Cables and air hoses in a bag palletizer's tower need open support in four places, two across the tower and two along it, so 120 trays are needed a year. Across, a tray hangs under two beams 101.6 mm wide whose centres lie 918.4 mm either side of the middle, and must reach at least 40 mm past their outer faces, yet stay clear of the platform's channel, whose face stands 1,020 mm left of the middle; along, it bridges a gap of 1,897 mm between two posts and, in one of the two places, must stay within the 2,087 mm between their webs. The fullest run has six 11 mm cables side by side at 13 mm pitch, weighing with hoses up to 3 kg per metre, in dusty indoor air.

All four places can share one length. Across the tower the tray must exceed 2 x (969 + 40) = 2,018 mm and stay under 2 x 1,020 = 2,040 mm, and along it must stay under 2,087 mm. A tray of 2,040 mm, the tower's full width, touches the platform's channel with its left end, and a cut or a weld 1 mm out can hold the platform off its posts. The tray is therefore 2,030 mm long, which leaves 5 mm at the channel and reaches 46 mm past the beams. That length suits all four places, so the saw has one setting and nobody sorts left from right.

The section is stock S235 channel, 101.6 x 25.4 mm with 2 mm walls, sawn and welded in place. Its 97.6 mm inside width takes the six cables, which need 5 x 13 + 11 = 76 mm. The rims keep the cables in, and under the beams the rims' top edges are what gets welded.

Over the longest span, 1.9 m, 30 N/m of cables and hoses and the tray's own 23 N/m give a moment of 24 Nm and about 33 MPa. The tray is not a step.

CAD program (CadQuery, mm):

```python
"""Wide tray."""

import cadquery as cq

POST = 203.2
POST_X = 918.4
TOWER_X = POST_X + POST / 2
WIDE_TRAY = (101.6, 25.4, 2)
END_GAP = 5  # to the platform's channel


def symmetric(*half):
    """The corners of a whole outline from those of its right half."""
    return [*half, *[(-u, v) for u, v in half[::-1]]]


def channel_section(plane, size):
    """The back lies on the plane's first axis, and the flanges point along the second."""
    w, h, wall = size
    corners = symmetric((w / 2, 0), (w / 2, h), (w / 2 - wall, h), (w / 2 - wall, wall))
    return cq.Workplane(plane).polyline(corners).close()


tray = channel_section("YZ", WIDE_TRAY).extrude(TOWER_X - END_GAP, both=True)

result = tray
```
